Rear housing of an infrared sensor on the nose of a beam-kit robot. It closes the sensor, holds its board and hangs it on the robot.

Datum: the joint plane with the front housing, midway between the two lens axes.

- Front housing: ABS, a round-ended outline 28 × 12 mm, to be closed flush and welded on.
- Board: round-ended, 25 × 9 × 1 mm, its front on the joint plane. A socket 7 mm wide, 6.4 mm high and 7 mm long stands on its back at the centre.
- The cable's plug has a 6.4 mm body and a 4.6 mm nose, 7 mm long, which should enter the socket by at least 4.5 mm.
- Robot: a beam's flat face lies 10.6 mm behind the joint plane. Its 4.83 mm holes are 9 mm above the datum, at 0 and 8 mm to each side; an upright pin blocks the middle one. The kit's pins in the outer two reach 8.0 mm out of that beam and end in a snap lip 5.5 mm across and 0.7 mm long. At the beam's face each has a collar 5.7 mm across, which stands 0.8 mm out.
- Pupils pull the plug often. 20,000 a year.

The housing has to hold the board and reach the pins, which sit above it. I combine a box with a row of three pin holes along its top, moulded in ABS. The outer two take the pins.

The front 2.6 mm follows the 28 × 12 mm outline. Behind it, the row is 7.8 mm thick like a kit beam, so the pins' lips come out at its front and snap into 5.8 mm counterbores. The same counterbores at its back take the pins' collars. The back ends at 10.4 mm, 0.2 mm from the robot's beam.

A recess 1 mm deep takes the board. Behind it, a room of 17 × 7.9 mm clears the socket. The rear wall is 1.6 mm with a 4.9 mm hole. The plug stops on this wall and enters the socket by 4.6 mm.

Everything opens along the front-to-back axis, so the mould needs no slides. Below the row, the front half of the mould forms the top of the front outline, so there it slopes outward by 0.03 mm toward the back. If it sloped inward like the rest of the outline, it would catch on that half by 0.03 mm.

The part in OpenSCAD (millimetres):

```openscad
// Nose back.

$fn = 96;

PITCH = 8;
THICK = 7.8;
HOLE = 4.85;
HOLE_LEAD = 0.3;
GRID_CBORE = 5.8;  // the counterbores of this part's pin holes
GRID_CBORE_DEEP = 0.7;
DRAFT = 0.6;
TYRE_D = 52;
Z_AXLE = TYRE_D / 2;
Z_CROSS = Z_AXLE + 3 * PITCH;
DRUM_BACK = 1.6;
PORT_HOLE = 4.9;
Z_EYE = 41;
LENS_X = 8;
NOSE_SIZE = [28, 12];
NOSE_BACK = 10.4;
NOSE_WALL = 1.4;

eps = 0.01;

nose = [[-LENS_X, 0], [LENS_X, 0]];
row = [for (k = [-1, 0, 1]) [k * PITCH, Z_CROSS - Z_EYE]];

// The centres of the corner rounds of an oblong.
function oblong(wide, high, corner, at = [0, 0]) =
    [for (x = [-1, 1], y = [-1, 1])
        at + [x * (wide / 2 - corner), y * (high / 2 - corner)]];

// The outline of radius r around the centres at z0, narrowing by the draft toward z1.
module drafted(centres, r, z0, z1, angle = DRAFT) {
    hull()
        for (at = centres)
            translate([at[0], at[1], z0])
                cylinder(h = z1 - z0, r1 = r, r2 = r - (z1 - z0) * tan(angle));
}

module slab(centres, r, z0, z1) {
    drafted(centres, r, z0, z1, 0);
}

// The kit's hole with a counterbore and a lead-in at each end.
module pin_hole(cbore, deep, thick = THICK) {
    floor_z = thick / 2 - deep;
    rotate_extrude()
        polygon([
            [0, -thick / 2 - eps],
            [cbore / 2, -thick / 2 - eps],
            [cbore / 2, -thick / 2],
            [cbore / 2 - 0.05, -floor_z],
            [HOLE / 2 + HOLE_LEAD / 4, -floor_z],
            [HOLE / 2, -floor_z + HOLE_LEAD],
            [HOLE / 2, floor_z - HOLE_LEAD],
            [HOLE / 2 + HOLE_LEAD / 4, floor_z],
            [cbore / 2 - 0.05, floor_z],
            [cbore / 2, thick / 2],
            [cbore / 2, thick / 2 + eps],
            [0, thick / 2 + eps]
        ]);
}

// Z toward the rear from the joint plane, Y up. The outer two of the three holes
// on top pin it to the front of the robot's beam.
module nose_back() {
    difference() {
        union() {
            // under the row the outline widens toward the back, to leave the front half of the mould
            intersection() {
                drafted(nose, NOSE_SIZE[1] / 2, 0, NOSE_BACK - THICK, -DRAFT);
                slab(row, THICK / 2, -eps, NOSE_BACK - THICK + eps);
            }
            drafted(nose, NOSE_SIZE[1] / 2, 0, NOSE_BACK - THICK);
            drafted(row, THICK / 2, NOSE_BACK - THICK, NOSE_BACK);
            drafted(oblong(NOSE_SIZE[0] - 8, 11.4, 2, [0, 1.1]), 2, NOSE_BACK - THICK, NOSE_BACK);
        }
        slab(nose, NOSE_SIZE[1] / 2 - NOSE_WALL, -eps, 1);
        drafted(oblong(NOSE_SIZE[0] - 11, 7.9, 1, [0, 0.45]), 1, 1 - eps, NOSE_BACK - DRUM_BACK);
        for (at = row)
            translate([at[0], at[1], NOSE_BACK - THICK / 2])
                pin_hole(GRID_CBORE, GRID_CBORE_DEEP);
        translate([0, 0, NOSE_BACK - DRUM_BACK - eps])
            cylinder(h = DRUM_BACK + 2 * eps, d = PORT_HOLE);
    }
}

nose_back();
```
